- Joins a corner of a robot's tall PC-ABS outer shell to a steel ear of the frame; no fixing may show outside.
- Datum: centre of the ear's screw hole, on the ear's upper face. The ear is 2.5 mm thick, 20 mm wide, and rises outward at 40 degrees. Its hole is 5.2 mm.
- A 4.2 × 13 mm tapping screw comes from below, square to the ear.
- Shell: its inner face, carried down to the datum's level, is 22.7 mm outward, and is there the inside of a corner of 93.3 mm radius that leans 2.7 degrees inward as it rises. Its lower rim is 12.4 mm above the datum.
- Shell and lug are lowered together through a window in a deck, 30 mm wide, which begins 13.6 mm inward of the datum.
- Load: 90 N upward when someone pushes the robot's top.
- Four in each robot: 12,000 a year.

Screwing into the shell itself would show outside and leave sink marks, so the lug is a separate moulding, bonded in place. PC-ABS, the shell's own material, lets solvent join the two.

It is a scoop 24 mm wide, which passes the 30 mm window. Its 2.5 mm floor lies on the ear. Its back follows the corner's curve and lean, and gives about 900 mm² of bond: 90 N on that is 0.1 MPa.

A boss 8.8 mm across rises from the floor to 11 mm above the ear, with a tapered hole of 3.4 mm at its mouth. The screw passes the ear and reaches 10.5 mm into the boss. Its point takes up about 3.5 mm of that, so the full thread bites over about 7 mm. The hole lies square to the ear, so the piece is moulded along the screw and needs no slide.

The side walls taper by 0.75 degrees for release. Inside corners are rounded, 0.8 mm round the boss and 1.25 mm between walls, since a sharp root would crack first when the shell is pulled.

CAD program (FreeCAD, mm):

```python
"""Shell lug. A scoop that stands on an ear of the body floor; its back is solvent-bonded in the shell.

The origin is the brief's datum. Z stands square to the ear, along the screw, and X points outward up the ear's slope.
"""

import math
import FreeCAD as App
import Part
from FreeCAD import Vector

CORNER_R = 115
COVE = 1.25  # inside corners between moulded walls
RIB_COVE = 0.8  # root of the boss
WELL_WALL = 2.5
SLOT_FLOOR_Z = 243
BODY_EDGE_Z = 287
BODY_INSET = 18
BODY_LEAN = 2.7
BODY_WALL = 3.5
EAR_R = 63
EAR_BEND = 40
EAR_SCREW = 12
SHELL_LUG = (24, 30)  # width and height
SHELL_LUG_BOSS = 11
PLATE_T = 2.5
FLOOR_Z = 281
CARGO_Z = 440


def slope(degrees):
    return math.tan(math.radians(degrees))


def body_inset(z):
    return BODY_INSET + (z - BODY_EDGE_Z) * slope(BODY_LEAN)


EAR_SEAT = App.Placement(Vector(EAR_R, 0, FLOOR_Z), App.Rotation(Vector(0, 1, 0), -EAR_BEND)) * App.Placement(
    Vector(EAR_SCREW, 0, 0), App.Rotation()
)
SHELL_LUG_SEAT = EAR_SEAT * App.Placement(Vector(0, 0, PLATE_T), App.Rotation())


def prism(points, along):
    """A polygon extruded along a vector."""
    return Part.Face(Part.makePolygon(points + points[:1])).extrude(along)


def peg(d, root_z, tip_z, draft=1):
    """A drafted round boss or core, d across at its root."""
    length = tip_z - root_z
    return Part.makeCone(d / 2, d / 2 - length * slope(draft), length, Vector(0, 0, root_z))


def shell_corner(wall):
    """The hollow of a corner of the body shell, drawn in by wall, as it lies to a lug."""
    low_z, high_z = SLOT_FLOOR_Z - 50, CARGO_Z
    low_r, high_r = (CORNER_R - body_inset(z) - BODY_WALL - wall for z in (low_z, high_z))
    cone = Part.makeCone(low_r, high_r, high_z - low_z, Vector(0, 0, low_z))
    half_turn = App.Placement(Vector(0, 0, 0), App.Rotation(Vector(0, 0, 1), 180))
    return cone.transformed((SHELL_LUG_SEAT.inverse() * half_turn).toMatrix())


width, height = SHELL_LUG
taper = height * slope(0.75)
back = -2 * height

half = width / 2 - WELL_WALL
hollow = prism(
    [
        Vector(back, -half, WELL_WALL),
        Vector(back, half, WELL_WALL),
        Vector(back, half + taper, height + 1),
        Vector(back, -half - taper, height + 1),
    ],
    Vector(4 * height, 0, 0),
)
hollow = hollow.common(shell_corner(WELL_WALL))
hollow = hollow.makeFillet(
    COVE, [e for e in hollow.Edges if e.CenterOfMass.z < height and e.CenterOfMass.x > -height]
)

lug = prism(
    [
        Vector(-6, -width, 0),
        Vector(2 * height, -width, 0),
        Vector(2 * height, -width, height),
        Vector(height + 6, -width, height),
        Vector(-5.8, -width, 4),
    ],
    Vector(0, 2 * width, 0),
)
lug = lug.common(
    prism(
        [
            Vector(back, -width / 2, 0),
            Vector(back, width / 2, 0),
            Vector(back, width / 2 - taper, height),
            Vector(back, taper - width / 2, height),
        ],
        Vector(4 * height, 0, 0),
    )
)
lug = lug.common(shell_corner(0))
lug = lug.cut(hollow)
lug = lug.fuse(peg(8.8, 1, SHELL_LUG_BOSS)).removeSplitter()
boss_root = Vector(0, 0, WELL_WALL)
lug = lug.makeFillet(RIB_COVE, [e for e in lug.Edges if e.CenterOfMass.distanceToPoint(boss_root) < 0.01])
lug = lug.cut(peg(3.4, 0, SHELL_LUG_BOSS, 0.55))

result = lug
Part.show(result)
```
